- Holds two 1.9 mm sheet decks 60 mm apart in a small mobile robot.
- An M5 screw comes through each deck on the post's axis and enters the end by up to 10.1 mm.
- Two of the posts stand partly in notches, 21 mm wide, in the edge of a plate on the lower deck.
- Load: a share of 147 N payload and the upper body's weight, mostly along its length, with small side forces as the robot speeds up.
- Users want to clamp small brackets at any height, with the usual nuts for 6 mm slots.
- 2,000 a year, dry indoor use.

The slot nuts settle the form: standard 20 x 20 mm aluminium profile with 6 mm slots on all four sides. It fits the 21 mm notch with 0.5 mm to spare on each side. Its square ends also seat flat on the decks and resist tilting better than a thin round pillar.

The profile is bought in 6063-T6 bars and sawn to 60 mm. Only the length needs care, since it sets the decks' spacing. The 4.2 mm central bore is already the right size for an M5 thread, so each end is tapped without drilling. The thread is 14 mm deep, and the 10.1 mm screw never reaches its end.

The part in FreeCAD (millimetres):

```python
"""Lower post."""

from math import sqrt

import FreeCAD as App
import Part
from FreeCAD import Vector

LOWER_POST_L = 60
POST_W, POST_R, POST_BORE, POST_THREAD_L = 20, 1, 4.2, 14
SLOT_MOUTH, SLOT_LIP, SLOT_W, SLOT_FLOOR, POST_WEB = 6.2, 1.5, 12, 3.9, 1.3
CORNER_VOID, CORNER_VOID_R = 2, 0.3  # hollow corners


def rounded_bar(width, radius, length, x=0, y=0):
    box = Part.makeBox(width, width, length, Vector(x - width / 2, y - width / 2, 0))
    upright = [e for e in box.Edges if e.BoundBox.ZLength > length / 2]
    return box.makeFillet(radius, upright)


def post_bar(length):
    face, lip, web = POST_W / 2, POST_W / 2 - SLOT_LIP, POST_WEB / sqrt(2)
    half_slot = [(face + 1, SLOT_MOUTH / 2), (lip, SLOT_MOUTH / 2), (lip, SLOT_W / 2), (SLOT_W / 2 + web, SLOT_W / 2), (SLOT_FLOOR, SLOT_FLOOR - web)]
    points = [Vector(x, y, 0) for x, y in half_slot + [(x, -y) for x, y in half_slot[::-1]]]
    slot = Part.Face(Part.makePolygon(points + points[:1])).extrude(Vector(0, 0, length))

    bar = rounded_bar(POST_W, POST_R, length)
    for angle in (0, 90, 180, 270):
        bar = bar.cut(slot.rotated(Vector(0, 0, 0), Vector(0, 0, 1), angle))
    bar = bar.cut(Part.makeCylinder(POST_BORE / 2, length))
    corner = (POST_W + SLOT_W) / 4
    for x in (-corner, corner):
        for y in (-corner, corner):
            bar = bar.cut(rounded_bar(CORNER_VOID, CORNER_VOID_R, length, x, y))
    return bar


length = LOWER_POST_L

bar = post_bar(length)
for z in (0, length - POST_THREAD_L):
    bar = bar.cut(Part.makeCylinder(5 / 2, POST_THREAD_L, Vector(0, 0, z)))  # M5

result = bar.removeSplitter()
Part.show(result)
```
